- Keeps a 4.6 kg battery in place in a mobile robot, also when the robot is turned over for work on its wheels.
- Datum: the mounting face, centred under the battery.
- Battery: 130 wide and 120 high, standing on foam with its underside 5 above the datum. A 6 mm foam pad goes on top and should be squeezed to 4.
- Mounting: four M4 screws, 160 apart across the battery and 22 apart along it.
- It also carries a 60 g fuse holder on top, held by two M4 fasteners 64 apart across the battery. Nothing may stick down into the pad there.
- The battery is changed from above.
- Shop limit: our press brake can't reach into deep channels.
- 300 a year.

The foam settles the height: 5 + 120 + 4 puts the strap's underside 129 above the mounting face. Inside it is 131 wide, half a millimetre clear of the battery on each side.

That channel is too deep for our brake, so the strap is 40 x 3 flat bar in 5052, bent over formers with a 3 mm inside radius, then drilled in a jig and anodised. Drilling last keeps the holes in place whatever the bends do.

With the robot upside down, the battery hangs on the strap with 45 N. Taken as a point load in the middle of the 134 span, that is 1.5 N m, or 25 MPa in this section.

The feet turn outward to 174 overall, so all four screws can be reached from above beside the battery. On top, two 4 mm holes take flush studs for the fuse holder, which leave the underside smooth for the foam.

The model, in CadQuery:

```python
"""Battery strap."""

import cadquery as cq

PLATE = 3
BATTERY = (130, 165, 120)
FOAM_T = 6
FOAM_SQUEEZE = (1, 2)
STRAP_W = 40
STRAP_L = 174
STRAP_HOLES = (160, 22)
FUSE_HOLES = 64
CLEAR = {3: 3.4, 4: 4.5, 5: 5.5, 6: 6.6, 8: 9}
STRAP_H = BATTERY[2] + 2 * FOAM_T - sum(FOAM_SQUEEZE)  # two pads below, one above
STRAP_SPAN = BATTERY[0] + PLATE + 1


def make_battery_strap():
    """A bent sheet; its inside radius is one thickness."""
    inner, outer = (STRAP_SPAN - PLATE) / 2, (STRAP_SPAN + PLATE) / 2
    top = STRAP_H + PLATE
    strap = (
        cq.Workplane("XZ")
        .moveTo(0, STRAP_H)
        .lineTo(inner - PLATE, STRAP_H)
        .tangentArcPoint((inner, STRAP_H - PLATE), relative=False)
        .lineTo(inner, 2 * PLATE)
        .tangentArcPoint((inner + 2 * PLATE, 0), relative=False)
        .lineTo(STRAP_L / 2, 0)
        .lineTo(STRAP_L / 2, PLATE)
        .lineTo(outer + PLATE, PLATE)
        .tangentArcPoint((outer, 2 * PLATE), relative=False)
        .lineTo(outer, top - 2 * PLATE)
        .tangentArcPoint((outer - 2 * PLATE, top), relative=False)
        .lineTo(0, top)
        .close()
        .extrude(STRAP_W / 2, both=True)
        .mirror("YZ", union=True)
    )
    return (
        strap
        .copyWorkplane(cq.Workplane("XY", origin=(0, 0, top)))
        .rarray(*STRAP_HOLES, 2, 2)
        .hole(CLEAR[4])
        .copyWorkplane(cq.Workplane("XY", origin=(0, 0, top)))
        .pushPoints([(-FUSE_HOLES / 2, 0), (FUSE_HOLES / 2, 0)])
        .hole(4)  # flush studs
    )


result = make_battery_strap()
```
